A wafer dryer's rotor has two rods that keep wafers in their cassette. Each rod's front end is held by this piece, which reaches in from the front ring. Datum: the rod's axis and the ring's back face, x pointing outward from the rotor's axis.

- The ring's metal begins at x = 25. The piece may reach x = 32 and is fixed to the ring.
- The rod's shoulder rests at z = 9. A 6 mm peg, 4.5 mm long, continues below it and must be reachable for welding at its end.
- Wafers slide past in the z direction during loading, their edges 8 mm inward of the rod's axis, or 6.3 mm when the cassette uses up its play. They must not touch.
- The rod pulls outward with 470 N at 3,200 rpm.
- Wet with deionized water, 60 °C.
- Quantity: 400 a year.

The tight spot is the inner end, where wafers pass 8 mm from the rod's axis, or 6.3 at worst. I round the nose to a 6 mm radius about that axis, which leaves 2 mm of air, 0.3 at worst, and 2.95 mm of metal round the 6.1 mm peg hole. From the nose the sides open at 40° each to a full width of 23.5 mm, which gives a long weld on the ring.

The foot reaches x = 30 and so laps the ring by 5 mm. The bracket is 9 mm high, to meet the rod's shoulder. Under the nose I cut it back to 4.5 mm thick, out to x = 13. The peg then ends flush with the underside, where it can be welded. The top slopes down from x = 15 to a 2.5 mm toe.

It is milled from 316L flat bar. The plan outline runs straight through the height, so one profile cut makes it.

CAD program (FreeCAD, mm):

```python
"""Rod bracket. The rod's axis at the origin, the foot along +x."""

import FreeCAD as App
import Part
from FreeCAD import Vector
from math import radians, sin, cos, tan

SEAT_PLAY = 0.1  # the peg goes right through its hole, and is welded on both faces
PEG_D = 6
BRACKET_W, BRACKET_H, BRACKET_L = 23.5, 9, 30
BRACKET_TOE, BRACKET_CREASE, BRACKET_HEEL = 2.5, 15, 13
NOSE_T, NOSE_ANGLE = 4.5, 40
NOSE_R = 6  # the wafers pass it on their way in
NOSE_APEX = -NOSE_R / sin(radians(NOSE_ANGLE))
NOSE_SHOULDER = NOSE_APEX + BRACKET_W / 2 / tan(radians(NOSE_ANGLE))

half = BRACKET_W / 2

# The nose's arc is centred on the rod's axis and runs tangent into its flanks
arc_x = -NOSE_R * sin(radians(NOSE_ANGLE))
arc_y = NOSE_R * cos(radians(NOSE_ANGLE))
nose = Part.Arc(Vector(arc_x, arc_y, 0), Vector(-NOSE_R, 0, 0), Vector(arc_x, -arc_y, 0)).toShape()
sides = Part.makePolygon([
    Vector(arc_x, -arc_y, 0),
    Vector(NOSE_SHOULDER, -half, 0),
    Vector(BRACKET_L, -half, 0),
    Vector(BRACKET_L, half, 0),
    Vector(NOSE_SHOULDER, half, 0),
    Vector(arc_x, arc_y, 0),
])
plan = Part.Face(Part.Wire([nose] + sides.Edges))
bracket = plan.extrude(Vector(0, 0, BRACKET_H))

# Slope above the toe
slope = Part.Face(Part.makePolygon([
    Vector(BRACKET_L, -BRACKET_W, BRACKET_TOE),
    Vector(BRACKET_L, -BRACKET_W, BRACKET_H),
    Vector(BRACKET_CREASE, -BRACKET_W, BRACKET_H),
    Vector(BRACKET_L, -BRACKET_W, BRACKET_TOE),
])).extrude(Vector(0, 2 * BRACKET_W, 0))

# Room under the nose, up to the heel
under_nose = Part.makeBox(BRACKET_L, 2 * BRACKET_W, BRACKET_H - NOSE_T,
                          Vector(BRACKET_HEEL - BRACKET_L, -BRACKET_W, 0))

hole = Part.makeCylinder((PEG_D + SEAT_PLAY) / 2, 3 * BRACKET_H, Vector(0, 0, -BRACKET_H))

result = bracket.cut(slope).cut(under_nose).cut(hole).removeSplitter()
Part.show(result)
```
